Wanted: the outer half of a toy robot's right forearm, 100,000 a year. Datum: elbow axis at the seam plane; mm, arm pointing forward.

- The elbow's fork, radius 9, turns just outside the seam and must pass.
- A guard turns on this half, centred 27 forward and 1 up. It has a socket 11.9 across and 2.5 deep, and its floor must sit 26 outward so that it clears a wheel.
- An 8 mm toy screw holds the guard: 30 long, with its head 2 beyond that floor. Its nut, 12.4 square and 6 long, must stay captive; the inner half backs it 7.9 outward.
- The fist's wrist is 11 high and 11 wide, centred 3 outward. Its flange, 15.2 high, lies from 48 to 50.2 forward and must be trapped.
- The inner half brings 2.3 × 8 steel screws at 17.6 forward, 8.4 down, and 40 forward, 9.4 down. Their heads seat 3.3 inward, and round each screw a recess in the seam, 5.2 across and 1.5 deep, takes a boss's lip.
- Clamp 64 N; 67 N pull on fist or guard.

The guard decides this half. Its floor lies 26 mm out, while the forearm's side ends at 16 mm, so a post bridges the gap. The post is 11.6 mm across at the guard and thicker at its root, where four fins brace it.

The nut sits right under the post, in a 12.7 mm square pocket that opens towards the seam. Its seat is 14.2 mm outward, so the screw reaches through it with length to spare. Guard, post and nut are clamped within one piece, and the seam carries none of the 64 N.

The shell is moulded in ABS and pulled outward, with 1.5 mm walls. It begins 9.6 mm ahead of the elbow axis, which leaves the fork 0.6 mm.

At the wrist, a slot lets the neck through and a wider groove holds the flange. If this half took the whole 67 N pull, the flange would bear on about 33 mm², or 2 MPa. Lipped bosses with 1.9 mm pilots take the steel screws.

CAD program (build123d, mm):

```python
"""Right forearm outer, drawn as the left one and mirrored at the end.

The origin lies on the elbow axis in the robot's middle plane: the finished part's seam is at x = -69, outward is -x, forward -y and up +z.
"""

import math
from functools import cache
from build123d import *

SIDE = Plane.YZ
WALL = 1.5
RIB = 1.2
DRAFT = math.tan(math.radians(1))
EDGE = 0.7
LINE = 0.9
LINE_DEPTH = 0.4
PLAY = 0.2
GUARD_AT = (-27, 1)
ELBOW_RANGE = (0, 90)
BORE_D = 8.4
NUT_W = 12.4
NUT_H = 6
POCKET_W = NUT_W + 0.3
POCKET_H = NUT_H + 0.3
SPIGOT_D = 11.6
SOCKET_D = 11.9
END_PLAY = 0.3
LUG = (9.8, 6)
TAP_D = 2.3
TAP_SEAT = 3.3
PILOT_D = 1.9
BOSS_D = 5
BOSS_LIP = 1.5
WELL_D = 5
FORK_R = 9
TONGUE_W = 6
ELBOW_PIN_D = 6
ELBOW_LUG = (7.2, 3.6)
ELBOW_LUG_H = 2.5
FOREARM_X = 69
WRIST_Y = -52
GUARD_SEAT = 95
FOREARM = [(-9.6, -7), (-9.6, 3), (-17, 15), (-28, 18.5), (-41, 16.5), (WRIST_Y, 10), (WRIST_Y, -10), (-42, -16.5), (-25, -19.5), (-14, -15)]
FOREARM_STEPS = {1: [(7, 0), (12.5, (1, 2.5, 3.5, 3.5, 3.5, 1.5, 3.5, 3.5, 3.5, 2.5)), (16, (4.5, 5.5, 7, 7, 7, 5, 7, 7, 7, 5.5))],
                 -1: [(7, 0), (11.5, (1, 2.5, 3, 3, 3, 1.5, 3, 3, 3, 2.5)), (13.6, (4, 5, 6, 6, 6, 4.5, 6, 6, 6, 5))]}
FOREARM_PADS = [([(-18, 9), (-19.5, 18.5), (-29, 20.6), (-39, 19), (-41, 9)], [(6, 0), (10, 2.2)]),
                ([(-21.5, 12), (-22.5, 21), (-29, 22.4), (-35, 21.4), (-36, 12)], [(4, 0), (6.5, 1.6)]),
                ([(-33, -8), (-33, -19), (-43, -17.8), (-50, -13), (-50, -8)], [(3, 0), (5, 1.2)])]
WRIST_RIBS = [(-43.5, 15), (-46.5, 13.2), (-49.5, 11.5)]
SIDE_PAD = [(-14.5, -4), (-14.5, 8.5), (-45, 6), (-45, -5)]
SIDE_PAD_STEPS = [(14.6, 0), (15.2, 0.8), (20.4, (2.2, 2, 18.5, 2))]  # high at the elbow only, so that a hanging arm passes the thigh
SIDE_LINES, POST_FINS = [[(-30, 13.5), (-30, 7.8)], [(-38, 12.6), (-38, 7.2)], [(-27, -6), (-27, -13)]], (9.6, 1.4, 4.6)  # fins: reach, width, height
FOREARM_SCREWS = [(-17.6, -8.4), (-40, -9.4)]
TONGUE_NECK = [(0, -8.2), (0, 8.2), (-13.6, 8.2), (-10.8, 3.4), (-10.8, -6.6), (-11.6, -8.2)]
TONGUE_RIBS = [[(-12, 7.2), (-23, 4.2)], [(-9, 0), (-21.9, 0.6)], [(-9, -7), (-14.8, -8)], [(-19.6, -6.2), (-23.4, -2.6)]]
FIST_X = 72
WRIST = [(-56, 5.5), (-50.2, 5.5), (-50.2, 7.6), (-48, 7.6)]


def moved(points, du, dv=0):
    return [(u + du, v + dv) for u, v in points]


def oblong(u0, u1, v0, v1):
    return [(u0, v0), (u1, v0), (u1, v1), (u0, v1)]


def inset(points, by):
    """The outline with its edges moved inward, all alike or edge by edge."""
    edges = list(zip(points, points[1:] + points[:1]))
    turn = math.copysign(1, sum(p[0] * q[1] - q[0] * p[1] for p, q in edges))
    lines = []
    for (p, q), d in zip(edges, by if isinstance(by, tuple) else [by] * len(edges)):
        a, b = turn * (p[1] - q[1]) / math.dist(p, q), turn * (q[0] - p[0]) / math.dist(p, q)
        lines.append((a, b, a * p[0] + b * p[1] + d))
    return [((c * e - b * f) / (a * e - b * d), (a * f - c * d) / (a * e - b * d)) for (a, b, c), (d, e, f) in zip(lines[-1:] + lines, lines)]


def stroke(points, width=LINE):
    """The outline of a line of that width."""
    ways = [(Vector(q) - Vector(p)).normalized() for p, q in zip(points, points[1:])]
    sides = [(a + b).cross(Vector(0, 0, 1)) * (width / 2 / (1 + a.dot(b))) for a, b in zip(ways[:1] + ways, ways + ways[-1:])]
    return [(u + s.X, v + s.Y) for (u, v), s in zip(points, sides)] + [(u - s.X, v - s.Y) for (u, v), s in zip(points, sides)][::-1]


def tiers(plane, rows):
    """A flat-faced loft through (height, outline) rows."""
    rings = [[plane.from_local_coords((u, v, h)) for u, v in points] for h, points in rows]
    walls = [[a[k - 1], a[k], b[k], b[k - 1]] for a, b in zip(rings, rings[1:]) for k in range(len(a))]
    return Solid(Shell([Face(Wire.make_polygon(corners)) for corners in (rings[0], *walls, rings[-1])])).fix()


def prism(plane, points, start, end, draft=0.0):
    return tiers(plane, [(start, points), (end, inset(points, abs(end - start) * draft))])


def softened(solid, plane, radius=EDGE):
    """The solid with its edges rounded, but for those of its rim in the plane."""
    return solid.fillet(radius, [e for e in solid.edges() if abs(plane.to_local_coords(e @ 0.5).Z) > 0.01])


def mound(plane, points, steps, way=1, wall=0.0, edge=EDGE):
    """A bevelled body that stands on the plane; with wall, the room inside it."""
    rows = [(0, (wall,) * len(points))]
    for k, (high, by) in enumerate(steps, 1):
        (low, before), last = rows[-1], k == len(steps)
        high, more = high - (wall if last else wall / 2), wall / 2 if last else wall
        rows.append((high, tuple(max(b + more, a + (high - low) * DRAFT) for a, b in zip(before, by if isinstance(by, tuple) else [by] * len(points)))))
    solid = tiers(plane, [(way * h, inset(points, by)) for h, by in rows]).clean()
    return softened(solid, plane, edge) if edge and not wall else solid


def turned(plane, at, profile, bows=()):
    """A (radius, height) profile revolved about the plane's normal through at; the points numbered in bows lie on arcs."""
    axis = Axis(plane.from_local_coords(at), plane.z_dir)
    with BuildPart() as body:
        with BuildSketch(Plane(axis.position, x_dir=plane.y_dir, z_dir=plane.x_dir)):
            with BuildLine():
                for k, point in enumerate(profile):
                    if k in bows:
                        ThreePointArc(profile[k - 1], point, profile[k + 1])
                    elif k - 1 not in bows:
                        Line(profile[k - 1], point)
            make_face()
        revolve(axis=axis)
    return body.part


def pin(plane, at, d, start, end, draft=DRAFT):
    """A round pin, d across at its start, that narrows toward its end; a negative draft widens it."""
    return turned(plane, at, [(0, start), (d / 2, start), (d / 2 - abs(end - start) * draft, end), (0, end)])


def tube(plane, at, bore, d, start, end):
    """A boss that is d across at its free start and thickens toward its root."""
    grow = abs(end - start) * DRAFT
    return turned(plane, at, [(bore / 2, start), (d / 2, start), (d / 2 + grow, end), (bore / 2 - 0.6 * grow, end)])


def joined(first, *others, less=(), within=()):
    with BuildPart() as body:
        add(first)
        for other in others:
            add(other)
        for other in within:
            add(other, mode=Mode.INTERSECT)
        for other in less:
            add(other, mode=Mode.SUBTRACT)
    return body.part


def screw_well(plane, at, way, seat):
    """The room for a tapping screw's head and shank, and for the lip of the boss that it goes into."""
    lip, shank = BOSS_D / 2 + PLAY / 2, TAP_D / 2 + 0.15
    steps = [(0, -1), (lip, -1), (lip, BOSS_LIP), (shank, BOSS_LIP), (shank, seat), (WELL_D / 2, seat), (WELL_D / 2 + 40 * DRAFT, 40), (0, 40)]
    return turned(plane, at, [(r, way * h) for r, h in steps])


def boss_lip(plane, at, way):
    r = BOSS_D / 2 - PLAY / 2
    steps = [(PILOT_D / 2, 0), (r, 0), (r, 0.3 - BOSS_LIP), (BOSS_D / 2 - 0.3, -BOSS_LIP), (PILOT_D / 2, -BOSS_LIP)]
    return turned(plane, at, [(r, way * h) for r, h in steps])


def half_shell(skin, room, plane, way, screws=(), wells=False, inside=(), props=(), seat=TAP_SEAT):
    """The half on that side of the plane, with its inner ribs and its screw bosses: pilots, or wells for the heads. props reach across the plane."""
    with BuildPart() as hollow:
        add(room)
        for rib in (*inside, *props):
            add(rib, mode=Mode.SUBTRACT)
        for at in screws:
            add(pin(plane, at, WELL_D + 2 * RIB, -way, way * 40, -DRAFT) if wells else tube(plane, at, PILOT_D, BOSS_D, -way, way * 40), mode=Mode.SUBTRACT)
    with BuildPart() as half:
        add(skin)
        add(hollow.part, mode=Mode.SUBTRACT)
        split(bisect_by=plane, keep=Keep.TOP if way > 0 else Keep.BOTTOM)
        for prop in props:
            add(prop.solid().split(plane, Keep.BOTTOM if way > 0 else Keep.TOP))
        for at in screws:
            if wells:
                add(screw_well(plane, at, way, seat), mode=Mode.SUBTRACT)
            else:
                add(boss_lip(plane, at, way))
    return half.part


def socket(plane, at, start, end, angles, d=SOCKET_D, lug=LUG, draft=0.0):
    """The room for a spigot whose lug swings between the two angles, from its floor at start."""
    reach, side, (first, last) = lug[0] + 0.4, lug[1] / 2 + 0.01, sorted(angles)
    corners = [(first, 1, -side), (first, 2 * reach, -side), *((first + (last - first) * k / 4, 2 * reach, 0) for k in (1, 2, 3)), (last, 2 * reach, side),
               (last, 1, side)]
    fan = moved([(0, 0), *(tuple(Vector(u, v).rotate(Axis.Z, angle))[:2] for angle, u, v in corners)], *at)
    sector = joined(prism(plane, fan, start, end, -draft), within=[pin(plane, at, 2 * reach, start, end, -draft)])
    return joined(pin(plane, at, d, start, end, -draft), sector)


def square(at, half):
    return moved(oblong(-half, half, -half, half), *at)


def nut_well(plane, at, nose, way):
    """A pocket for a nut that goes in along the pull: its block, and the room for the nut. way leads from the nut's seat to its back."""
    return (prism(plane, square(at, POCKET_W / 2 + RIB + 0.1), nose + way * NUT_H, nose - way * 15, -DRAFT),
            prism(plane, square(at, POCKET_W / 2), nose, nose + way * (NUT_H + 2), -DRAFT))


def nut_prop(plane, at, nose, way, root):
    """The tube on the other half that ends behind such a nut, and keeps it in its pocket."""
    return tube(plane, at, BORE_D + 0.6, BORE_D + 0.6 + 2 * RIB, nose + way * POCKET_H, root)


FOREARM_SEAM = SIDE.offset(FOREARM_X)
FOREARM_SIDE = FOREARM_X + FOREARM_STEPS[1][-1][0]
GUARD_NUT_X = FOREARM_SIDE - 1.8


def forearm_half(way):
    """The outer half (1) has the guard's post and nut, the inner (-1) the elbow's tongue; between them they trap the wrist."""
    lobes = [(FOREARM, FOREARM_STEPS[way]), *FOREARM_PADS] + [(SIDE_PAD, SIDE_PAD_STEPS)] * (way < 0)
    with BuildPart() as skin:
        for points, steps in lobes:
            add(mound(FOREARM_SEAM, points, steps, way))
        add([turned(FOREARM_SEAM, at, [(0, 0), (1.2, 0), (1.1, way * 4), (0.5, way * 5), (0, way * 5)]) for at in WRIST_RIBS])
        if way > 0:
            add(turned(SIDE, GUARD_AT, [(0, FOREARM_SIDE - WALL), (7.4, FOREARM_SIDE - WALL), (7.2, GUARD_SEAT - 4.5), (SPIGOT_D / 2, GUARD_SEAT - 4.5),
                                        (SPIGOT_D / 2 - 0.05, GUARD_SEAT - 0.4), (SPIGOT_D / 2 - 0.4, GUARD_SEAT), (0, GUARD_SEAT)]))
            reach, wide, high = POST_FINS
            for u, v in ((reach, wide / 2), (wide / 2, reach)):
                add(prism(SIDE, moved(oblong(-u, u, -v, v), *GUARD_AT), FOREARM_SIDE - 1, FOREARM_SIDE + high, DRAFT))
        else:
            add([prism(FOREARM_SEAM, stroke(line), LINE_DEPTH - FOREARM_STEPS[-1][-1][0], -14.2) for line in SIDE_LINES], mode=Mode.SUBTRACT)
    room = joined(*(mound(FOREARM_SEAM, points, steps, way, WALL) for points, steps in (lobes[0], lobes[1], *lobes[4:])))
    nut = (SIDE, GUARD_AT, GUARD_NUT_X, -1)
    block, pocket = nut_well(*nut)
    inside = [block] if way > 0 else [prism(FOREARM_SEAM, stroke(rib, WALL), 1, -25, -0.01) for rib in TONGUE_RIBS]
    with BuildPart() as half:
        add(half_shell(skin.part, room, FOREARM_SEAM, way, FOREARM_SCREWS, way < 0, inside, [nut_prop(*nut, 40)] * (way < 0)))
        reach = abs(FIST_X + way * 5.6 - FOREARM_X)
        add(prism(FOREARM_SEAM, oblong(WRIST_Y - 2, WRIST_Y + 3, -WRIST[0][1] - 0.15, WRIST[0][1] + 0.15), 0, way * reach, 0.01), mode=Mode.SUBTRACT)
        add(prism(FOREARM_SEAM, oblong(WRIST[2][0] - 0.2, WRIST[3][0] + 0.2, -WRIST[2][1] - 0.2, WRIST[2][1] + 0.2), 0, way * reach, 0.01), mode=Mode.SUBTRACT)
        if way > 0:
            add(pocket, mode=Mode.SUBTRACT)
            add(pin(SIDE, GUARD_AT, BORE_D, GUARD_SEAT, GUARD_NUT_X, -DRAFT), mode=Mode.SUBTRACT)
        else:
            r = FORK_R - 0.3
            add(pin(FOREARM_SEAM, (0, 0), 2 * r, 0, -TONGUE_W))
            add(prism(FOREARM_SEAM, TONGUE_NECK, 0, -TONGUE_W, DRAFT))
            bore = ELBOW_PIN_D + END_PLAY
            add(pin(FOREARM_SEAM, (0, 0), bore, 0, -TONGUE_W - 1, 0.01), mode=Mode.SUBTRACT)
            for turn in (0, 180):
                add(socket(FOREARM_SEAM, (0, 0), -ELBOW_LUG_H - END_PLAY, 1, [turn + a for a in ELBOW_RANGE], bore, ELBOW_LUG), mode=Mode.SUBTRACT)
    return half.part


@cache
def make_left_forearm_outer():
    return forearm_half(1)


piece = make_left_forearm_outer()

with BuildPart() as other:
    add(mirror(piece, Plane.YZ, mode=Mode.PRIVATE))

result = other.part
```
